A slab dolly grips its load between two upright posts. This one is the fixed jaw; 1,500 are needed a year. Datum: the middle of its bolt pattern, x toward the slab, z up.

1. It bears on the side of a beam at x = 31.75, for z within ±31.75.
2. Four 9.5 mm bolts along x, at y and z = ±22.2, draw it on with 5 kN each. They end at x = −44.5 and carry nuts 14.3 mm across flats and 8.3 mm high.
3. A rubber lining 57.15 mm wide covers its front from z = 36.6 to 157.3.
4. The clamp pushes it toward −x with 3.8 kN at z = 120.7.
5. A push-in plug closes its top: ribs for a 57.15 mm square, head 62 mm square with 3 mm corners.
6. Panes swing past the top and must not be chipped.
7. Keep within y = ±70 and z = −40 to 165. It works in the wet.

The plug and the flat jaw face both suit standard square tube, so the post is 63.5 mm tube of 6061-T6 with 3.2 mm walls, sawn to 190.5 mm.

The clamp force acts 98.4 mm above the upper bolts and gives 374 N m there. With the holes taken out, the section modulus is 11,070 mm³, so the stress is 34 MPa.

The 9.9 mm bolt holes go through both walls. At their 44.45 mm spacing the nuts' bearing faces reach about 0.5 mm over the side walls, which then carry the bolt load; nuts nearer the middle would bear on unsupported wall.

Each top corner is bevelled at 30° from upright, about 1.9 mm in along the diagonal and 3.2 mm down. That brings the metal back to the plug's round corner, so a pane meets plastic instead of a sharp point.

The part in build123d (millimetres):

```python
"""Fixed post. Origin: the middle of the bolt pattern."""

from math import radians, sqrt, tan
from build123d import *

INCH = 25.4
TUBE = 2.5 * INCH
TUBE_WALL = INCH / 8
TUBE_CORNER = 0.8
POST_LENGTH = 7.5 * INCH
POST_BEVEL = 2.2  # each top corner is taken back so far, to the plug's round corner, so that it can't chip a pane
POST_BEVEL_LEAN = 30  # degrees from upright
BOLT_SPACING = 1.75 * INCH  # heads and nuts reach over the posts' side walls, which carry their load
BOLT_HOLE = 25 / 64 * INCH
BOLT_PATTERN = [(a * BOLT_SPACING / 2, b * BOLT_SPACING / 2) for a in (-1, 1) for b in (-1, 1)]


def tube_section():
    with BuildSketch() as section:
        RectangleRounded(TUBE, TUBE, TUBE_CORNER)
        Rectangle(TUBE - 2 * TUBE_WALL, TUBE - 2 * TUBE_WALL, mode=Mode.SUBTRACT)
    return section.sketch


with BuildPart() as post:
    with BuildSketch(Plane.XY.offset(-TUBE / 2)):
        add(tube_section())
    extrude(amount=POST_LENGTH)
    corner, top = TUBE / sqrt(2), POST_LENGTH - TUBE / 2
    with BuildSketch(*[Plane.XZ.rotated((0, 0, diagonal)) for diagonal in range(45, 360, 90)]):
        Polygon((corner - POST_BEVEL, top), (corner, top - POST_BEVEL / tan(radians(POST_BEVEL_LEAN))), (corner, top), align=None)
    extrude(amount=TUBE_WALL, both=True, mode=Mode.SUBTRACT)
    with BuildSketch(Plane.YZ):
        with Locations(BOLT_PATTERN):
            Circle(BOLT_HOLE / 2)
    extrude(amount=TUBE, both=True, mode=Mode.SUBTRACT)

result = post.part
```
